- Job: a hollow column that lifts the lidar and antenna of a running robot clear of its shoulders.
- Below it is a flat foot with a 52 mm hole, which is solid within a circle of 76 mm and thin outside it. Above it, 56 mm higher, is a flat deck plate at least 90 mm across with a 44 mm hole.
- Four M4 screws, 75 mm long, run up through foot and deck on a 64 mm circle and clamp everything between. They must not rub on this part.
- Two cables of 5 and 3 mm run down the middle, and a fitter has to feed them through.
- About 1 kg sits above. With shocks of 5 g its moment at the foot is 7 N m.
- It is seen from all sides, works in rain, and should be light because it sits high on the robot.
- One a robot, 50 robots a year.

The four long screws carry the tension, so this piece only has to be a stiff spacer in compression. To keep the foot's edge from lifting, the clamp must press on the seat, a ring from 54 to 76 mm, harder than the moment relieves it there. So it must exceed 7 N m x 8 x 0.076 m / (0.076² + 0.054²) m² = 490 N, and four M4 screws give far more.

A thin turned shell does that. I make it from 6061-T6 tube, which wastes less than solid bar. The wall is 2.5 mm at the bottom and 3 mm at the top.

The outside starts at 76 mm, matching the solid part of the foot, and flares to 88 mm under the deck, where the wider ring steadies the plate. The inside follows it.

At the bottom a 3 mm floor reaches in to 54 mm. It gives the neck a broad seat, and its four 6 mm holes let the M4 screws pass with 1 mm all round. Above the floor the screws stand free, and the cables have the whole middle.

The part in CadQuery (millimetres):

```python
"""Mast neck, drawn at its height on the robot: it stands on the foot at z = 514 and ends under the deck at z = 570."""

import cadquery as cq

LEAD_IN = 0.5
TOP_Z = (496, 504)
MAST_FOOT_T = 10
NECK_Z = (TOP_Z[1] + MAST_FOOT_T, 570)
# Half the section of the turned shape, from (diameter, z)
NECK_SECTION = [
    (54, NECK_Z[0]),
    (76 - 2 * LEAD_IN, NECK_Z[0]),
    (76, NECK_Z[0] + LEAD_IN),
    (76, NECK_Z[0] + 14),
    (88, NECK_Z[1] - 8),
    (88, NECK_Z[1] - LEAD_IN),
    (88 - 2 * LEAD_IN, NECK_Z[1]),
    (82, NECK_Z[1]),
    (82, NECK_Z[1] - 8),
    (71, NECK_Z[0] + 14),
    (71, NECK_Z[0] + 3),
    (54, NECK_Z[0] + 3),
]

neck = (
    cq.Workplane("XZ")
    .polyline([(d / 2, z) for d, z in NECK_SECTION])
    .close()
    .revolve(360, (0, 0), (0, 1))
    # Four screw holes through the floor
    .copyWorkplane(cq.Workplane("XY", origin=(0, 0, NECK_Z[0])))
    .polarArray(64 / 2, 45, 360, 4)
    .circle(6 / 2)
    .cutBlind(NECK_Z[1] - NECK_Z[0])
)

result = neck
```
